Ten times a year we need a base for a linear rail on top of a welded girder that is too long for our mill.

Measure across from the girder's centre line. The top flange is 12 mm thick and ends at 150 mm; the web below lies between 128 and 138 mm. The rail is 45 mm wide, centred at 110 mm. It comes in two butted lengths of 2,205 mm, with M12 screws every 105 mm, starting half a pitch from each end.

The rail's foot must stand 19.5 mm above the flange. Keep 4.5 mm of that for a levelling resin, which also forms a shoulder at least 7 mm wide beside the rail. As it takes up the girder's bow, the resin comes out 3.5 to 6 mm thick. The screws reach 19 mm below the foot. Four guide blocks press down with 48 kN in all.

The flange alone is too thin and too wavy to carry a precise rail, so a bar is welded on, and the resin makes the true surface. Milling is ruled out by the girder's length.

The bar is S235 flat, 60 × 15 mm, sawn to 4,410 mm to carry both rail lengths. With 4.5 mm of resin it gives the 19.5 mm height, and each M12 screw then goes 14.5 mm into the bar, or 13 to 15.5 mm over the resin's range. The 42 holes lie on the bar's centre line and are drilled and tapped after welding, when the bar has stopped moving.

Holes that ended at the flange, 15 mm down, would be 0.5 mm too shallow where the resin is thinnest, and would leave no room for the tap's lead anywhere. So they go right through the bar and run on into the flange: drill 10.2 mm, 23 mm deep from the bar's top, and tap 17 mm deep. The drill's point then stops about 1 mm short of the flange's underside. The flange's designer is asked to allow for these 42 blind holes, 110 mm from the girder's centre line and 8 mm deep in the flange, plus the drill's point.

Sixty millimetres leaves 7.5 mm on either side of the rail, enough for the shoulder. The bar lies from 80 to 140 mm across the girder. It therefore covers the web, and leaves 10 mm of flange for the outer weld. The rail's middle lies 23 mm inside the web's, so bar and flange pass the load to the web in bending. At 12 kN a block that is 276 N m, or 82 MPa in a 140 mm length of the flange alone, well under the 235 MPa of S235.

The model, in CadQuery:

```python
"""Rear pad. x runs along the girder; the origin lies on top of the flange, 110 mm from the girder's centre line."""

import cadquery as cq

PAD_BAR = 15
RAIL_PITCH = 105
Y_RAIL_HOLES = 21
Y_RAIL_LENGTH = Y_RAIL_HOLES * RAIL_PITCH
Y_RAIL_Y = 110
Y_PAD_EDGE = 140
REAR_PAD_W = 60

# The pad's -y edge lies toward the edge of the girder.
middle = Y_PAD_EDGE - REAR_PAD_W / 2

# The M12 holes run on into the flange: after welding, drill 23 deep from the bar's top and tap 17 deep
result = (
    cq.Workplane("XY")
    .box(2 * Y_RAIL_LENGTH, REAR_PAD_W, PAD_BAR, centered=(True, True, False))
    .faces(">Z")
    .workplane(origin=(0, middle - Y_RAIL_Y, 0))
    .rarray(RAIL_PITCH, 1, 2 * Y_RAIL_HOLES, 1)
    .hole(12)
)
```
